The last gear and output shaft of an RC steering servo delivers 1.18 N m at stall over 180 degrees, and 200,000 are needed a year. Heights run up the shaft from its lower end. It turns on a fixed bronze bush, 7.98 mm outside, at 0 to 2.5 mm, and in a ball bearing of 6 mm bore at 8.2 to 10.7 mm, which it must slip into. A pinion 11 mm away (14 teeth, module 0.4, 20 degrees, shift +0.3) drives it at 1.3 to 5.2 mm, and a 15.1 mm wheel turns about that same axis at 5.2 to 7.2 mm. A steering arm with a 25-tooth, 5.9 mm spline and an M3 screw fits on top, below 15.8 mm, and pulls sideways with 118 N at 14.4 mm. A sensor key, 4.65 x 3.5 x 2 mm over its ribs and reaching 2.45 mm from the axis, must turn with the shaft from 2.8 mm up. Fixed lugs, reaching down to 5.4 mm at 6 mm radius, with radial faces 69.4 degrees either side of the pinion, must stop it at 100 degrees either way.

The centre distance gives 2 x 11 / 0.4 - 14 = 41 teeth. They carry 1,180 / 8.2 = 144 N, which calls for hardened steel. Teeth, spline, an off-centre peg and a blind slot in one piece suit metal injection moulding at this volume. The 42CrMo4 is then tapped, hardened, ground on its two running faces and nickel plated.

The teeth are 3.5 mm wide. The hub is about 6.6 mm across, because the neighbouring wheel leaves only 0.15 mm beside it. At the spline's root, 5.3 mm with a 3 mm hole, the torque gives about 45 MPa of shear.

A recess in the underside runs on the bush, and above it lies a 5.2 x 3.4 mm slot for the key. The 2.2 mm peg rises 2.7 mm from the gear's face, opposite the mesh, and overlaps the lugs by 2 mm.

Only part of the rim ever meshes, so one tooth gap on the idle side is filled and takes the gate.

The part in CadQuery (millimetres):

```python
"""Output gear."""

from math import acos, cos, pi, radians, sin, tan
import cadquery as cq

draft = 0.5
lead_in = 0.3
pressure_angle = 20
moulded_backlash = 0.02
output_teeth = (0.4, 41, -0.3, moulded_backlash)


def tip_d(teeth):
    module, count, shift, _ = teeth
    return module * (count + 2 + 2 * shift)


upper_bearing, lower_bush = (6, 10, 2.5), (5, 8, 2.5)  # MR106 ball bearing, and an oil-filled bronze bush next to the mesh
shaft_play = 0.008
plating = 0.003
journal_d, recess_d = upper_bearing[0] - shaft_play - 2 * plating, lower_bush[1] + 2 * plating
output_z = 28.6
skirt_d, skirt_h, output_face = 14.6, 1.2, 3.5
gate_w = 1.3  # the gate lies on a filled tooth gap, in the sector that never meshes
hub_d, hub_h, spline_h = 6.6, 8, 11.1
relief_d, relief_h = 6.4, 0.3  # clears the fixed post inside the bush; the rim round it rests on the bush
tip_z, spline_d, spline_tip_d, spline_chamfer = 44.4, 5.9, 4.9, 0.7  # 25T servo spline
spline_count, spline_root_d, spline_land = 25, 5.3, 0.14
spline_draft = 0.2  # the spline is moulded with the shaft
output_h = tip_z - output_z
thread_d, thread_pitch, countersink_d = 3, 0.5, 4  # M3, for the arm's screw
thread_depth, tap_hole_depth, drill_point = 5.5, 7, 118
stop_d = 2.2
stop_h = 2.7
stop_radius = 6
slot_l, slot_w, slot_h, slot_r = 5.2, 3.4, 2.3, 1


def level(z):
    return cq.Workplane("XY", origin=(0, 0, z))


def polar(radius, angle):
    return (radius * cos(angle), radius * sin(angle))


def tooth_outline(teeth, z=0):
    """Involute spur teeth, the first on +X."""
    module, count, shift, thinning = teeth
    pressure = radians(pressure_angle)
    pitch_r = module * count / 2
    base_r, tip_r, root_r = pitch_r * cos(pressure), tip_d(teeth) / 2, pitch_r + module * (shift - 1.25)
    thickness = module * (pi / 2 + 2 * shift * tan(pressure)) - thinning

    def half_angle(r):
        roll = acos(min(base_r / r, 1))
        return thickness / (2 * pitch_r) + tan(pressure) - pressure - tan(roll) + roll

    mid_r = (base_r + tip_r) / 2
    foot, middle, land = half_angle(base_r), half_angle(mid_r), half_angle(tip_r)
    step = 2 * pi / count
    outline = level(z).moveTo(*polar(base_r, -foot))
    for k in range(count):
        a = k * step
        outline = (
            outline.threePointArc(polar(mid_r, a - middle), polar(tip_r, a - land))
            .threePointArc(polar(tip_r, a), polar(tip_r, a + land))
            .threePointArc(polar(mid_r, a + middle), polar(base_r, a + foot))
            .lineTo(*polar(root_r, a + foot))
            .threePointArc(polar(root_r, a + step / 2), polar(root_r, a + step - foot))
            .lineTo(*polar(base_r, a + step - foot))
        )
    return outline.close()


def turned(points):
    """A half section of (radius, height) points, revolved about Z."""
    return cq.Workplane("XZ").polyline(points).close().revolve(360, (0, 0, 0), (0, 1, 0))


def spline_outline(z):
    """Straight-flanked serrations with a narrow land on each crest."""
    step, land = 2 * pi / spline_count, spline_land / spline_d
    tooth = [(spline_d / 2, -land), (spline_d / 2, land), (spline_root_d / 2, step / 2)]
    return level(z).polyline([polar(r, k * step + angle) for k in range(spline_count) for r, angle in tooth]).close()


def key_slot_plan(z, flare=0):
    plan = cq.Sketch().rect(slot_l + 2 * flare, slot_w + 2 * flare).vertices().fillet(slot_r + flare)
    return level(z).placeSketch(plan)


gear_r, journal_r, deep = tip_d(output_teeth) / 2, journal_d / 2, lower_bush[2]

spline = spline_outline(spline_h).extrude(output_h - spline_h, taper=spline_draft).cut(
    turned([(spline_tip_d / 2, output_h), (spline_d - spline_tip_d / 2, output_h - 2 * spline_chamfer), (spline_d, output_h)])
)

stop = (
    level(skirt_h + output_face)
    .moveTo(-stop_radius, 0)
    .circle(stop_d / 2)
    .extrude(stop_h, taper=draft)
    .faces(">Z")
    .edges()
    .fillet(lead_in)
)

gate = cq.Workplane("XY", origin=(0.05 - gear_r, 0, skirt_h)).box(
    gear_r - 0.05, gate_w, output_face, centered=(False, True, False)
)

gear = (
    turned([(0, 0), (skirt_d / 2, 0), (skirt_d / 2, skirt_h), (hub_d / 2 + 0.05, skirt_h), (hub_d / 2, hub_h), (journal_r, hub_h),
            (journal_r, spline_h - lead_in), (spline_d / 2 + 0.01, spline_h), (0, spline_h)])
    .union(tooth_outline(output_teeth, skirt_h).extrude(output_face))
    .union(gate)
    .union(spline)
    .union(stop)
)

# Recess that runs on the bush, and key slot with its lead-in
gear = (
    gear.cut(turned([(0, 0), (recess_d / 2 + lead_in, 0), (recess_d / 2, lead_in), (recess_d / 2, deep), (0, deep)]))
    .cut(level(deep).circle(relief_d / 2).extrude(relief_h))
    .cut(key_slot_plan(deep + relief_h).extrude(slot_h))
    .cut(key_slot_plan(deep + relief_h, lead_in).extrude(lead_in, taper=45))
)

# Countersunk M3 hole
core_r, core_z, thread_z = (thread_d - thread_pitch) / 2, output_h - tap_hole_depth, output_h - thread_depth
gear = gear.cut(
    turned([(0, output_h), (countersink_d / 2, output_h), (thread_d / 2, output_h - (countersink_d - thread_d) / 2), (thread_d / 2, thread_z),
            (core_r, thread_z), (core_r, core_z), (0, core_z - core_r / tan(radians(drill_point / 2)))])
)

result = gear
```
